A robot arm's hollow cast base stands on a flat plate. Its underside needs a cover that keeps sanding dust and splashes off the wiring (IP54) and comes off for service.

- Datum: the base's foot plane and its axis.
- The recess for the cover is 128.5 mm across and 2.5 mm deep. Nothing may stand out past the foot plane.
- Three M3 threads open in the recess floor, 59 mm from the axis, at 75°, 180° and 285°.
- A foam ring, 112 mm outside and 104 mm inside, lies in a step 1 mm deeper than that floor. It is 1.5 mm thick when free, and the cover must press it flush with the floor.
- The cover carries no load but the foam's.
- 800 a year.

This is a flat lid with almost no load, so I cut it by laser from 2 mm 5052 sheet. At 800 a year a stamping tool wouldn't pay.

A 128 mm disc leaves 0.25 mm all round in the recess. Lying on the recess floor, it squeezes the foam from 1.5 to 1 mm, and its outer face stays 0.5 mm inside the foot plane. The base therefore always stands on its own rim and never on the cover.

Ordinary screw heads would stand out, so the three 3.4 mm holes are countersunk at 90° to 6.7 mm. The countersink takes about 1.7 mm of the 2 mm. The holes' inner edges lie 57.3 mm from the axis and the foam ends at 56 mm. The screws are thus outside the seal and need no sealing of their own.

The model, in build123d:

```python
"""Base cover. z = 0 is the face that lies on the recess floor, 2.5 mm inside the foot plane; Z points down, out of the base."""

from math import cos, radians, sin
from build123d import *

CLEAR = {2.5: 2.9, 3: 3.4, 4: 4.5, 5: 5.5, 6: 6.6, 8: 9}
SUNK = 2.24  # ISO 10642 head, in diameters
COVER_D = 128
COVER_T = 2
COVER_SCREW_R = 59


def polar(radius, angle):
    return radius * cos(radians(angle)), radius * sin(radians(angle))


def level(z, down=False):
    """The face at that height, looking up or down, with X kept."""
    return Plane((0, 0, z), x_dir=(1, 0, 0), z_dir=(0, 0, -1 if down else 1))


def round_bar(diameter, start, end, mode=Mode.ADD):
    with Locations((0, 0, (start + end) / 2)):
        Cylinder(diameter / 2, abs(end - start), mode=mode)


def countersink(face, points, size, depth):
    with Locations(face), Locations(*points):
        CounterSinkHole(CLEAR[size] / 2, SUNK * size / 2, depth, counter_sink_angle=90)


def cover_screws():
    return [polar(COVER_SCREW_R, angle) for angle in (75, 180, 285)]


with BuildPart() as cover:
    round_bar(COVER_D, 0, COVER_T)
    countersink(level(COVER_T), cover_screws(), 3, COVER_T)

result = cover.part
```
